Two spacers hold a spherical bearing in the middle of its pin, one on each side. The pin is 59.97 mm in diameter. Measured along it from the bearing's centre, the inner ring ends at 22 mm, and the faces that clamp the stack stand at 57 mm. The ring's end face is 67 mm across.

The bearing's housing swings and tilts a few degrees round the spacer, and its opening is 82 mm across on the tighter side. An M16 screw clamps the stack with about 80 kN. The spacers stand still on the pin. Dirt and some damp get in. Quantity: 800 a year.

The length follows from the stack: 57 − 22 = 35 mm. The bore is 60.2 mm, so the sleeve slides over the pin by hand.

The outside is my choice. It should cover the inner ring's 67 mm face, yet leave the housing room to tilt. At 69 mm it does both, with 6.5 mm of air all round in the 82 mm opening. The wall is then 4.4 mm and its section 893 mm², so 80 kN of clamping makes 90 MPa. Where its chamfered end meets the ring about 540 mm² touch, which makes 150 MPa, and C45 bears that too.

It is turned from tube, half from each end, with small chamfers. Blackening is enough against some damp if it is oiled, and unlike paint it doesn't settle under clamping.

CAD program (FreeCAD, mm):

```python
"""Pivot sleeve. z runs along the pin from one end of the sleeve; both ends are alike, and either may meet the inner ring."""

import FreeCAD as App
import Part
from FreeCAD import Vector

PIVOT_BEARING = (60, 90, 44, 36, 80)
TURNED_EDGE = 0.6
HEAD_HALF = 55
PIVOT_D = PIVOT_BEARING[0]
PIVOT_HALF = HEAD_HALF + 2

outside = 69 / 2
inside = (PIVOT_D + 0.2) / 2
length = PIVOT_HALF - PIVOT_BEARING[2] / 2  # from the bearing's inner ring to the face that clamps the stack
edge = TURNED_EDGE

# (radius, z) of the outside, then of the bore, with the outer corners chamfered
profile = [
    (outside - edge, 0),
    (outside, edge),
    (outside, length - edge),
    (outside - edge, length),
    (inside + edge, length),
    (inside, length - edge),
    (inside, edge),
    (inside + edge, 0),
]
points = [Vector(r, 0, z) for r, z in profile]
face = Part.Face(Part.makePolygon(points + points[:1]))

result = face.revolve(Vector(0, 0, 0), Vector(0, 0, 1), 360)
Part.show(result)
```
